We need the visible cover for the weighted foot of a table lamp, 20,000 a year. Heights are from the table. A ballast disc, 154 mm across, fills the space from 2 to 9 mm, and its 44 mm hub rises to 15.7 mm. On the foot's axis an M10 threaded tube passes through the cover. A collar with a flat land of 16 mm presses on the cover's top face at 58.5 mm, and a 16 mm spacer tube backs it from below. The foot may be 180 mm across. The lamp has to stand on its ballast and never on this cover, which takes the clamp force and an occasional hand, in a dry room.

The cover is all surface and carries little, so I draw it from 0.8 mm DC01 steel sheet, then trim it, pierce it and plate it brass. It is 160 mm across, which leaves 2.2 mm all round the ballast.

The height is taken up in steps, each narrower than the one below, from 80 mm radius at the skirt to 33.5 mm at the top. Nothing is undercut, so the punch comes straight out. The steps also stiffen the thin sheet, and their corners are rounded by 2 to 18 mm.

The skirt ends 2.5 mm above the table, so the ballast alone stands on it. The middle is flat for the collar and spacer, with a 10.5 mm hole for the M10 tube. Held only there, the outer steps can bend under a hard press.

The model, in CadQuery:

```python
"""Base shell."""

import cadquery as cq

THREAD_HOLE = 10.5
BASE_D, BASE_H = 160, 58.5
BASE_T, BASE_RIM_Z = 0.8, 2.5  # the rim clears the table
BASE_STEPS = [(BASE_D / 2, 22.5, 3), (73, 26, 2), (71, 31.5, 4), (58, 34, 18), (48.5, 44, 3), (45, 49.5, 7), (37, 52, 2), (33.5, BASE_H, 5)]


def turned(outline):
    """The solid that an outline of (radius, height, corner radius) sweeps about Z."""
    points = [point[:2] for point in outline]
    half = cq.Sketch().polygon([*points, points[0]])
    for r, z, corner in [point for point in outline if any(point[2:])]:
        half = half.vertices(cq.selectors.NearestToPointSelector((r, z, 0))).fillet(corner).reset()
    return cq.Workplane("XZ").placeSketch(half).revolve(360, (0, 0, 0), (0, 1, 0))


def base_form():
    return turned([(0, BASE_RIM_Z), (BASE_D / 2, BASE_RIM_Z), *BASE_STEPS, (0, BASE_H)])


hole = True

shell = base_form().faces("<Z").shell(-BASE_T)
if hole:
    shell = shell.faces(">Z").workplane(origin=(0, 0, BASE_H)).hole(THREAD_HOLE)

result = shell
```
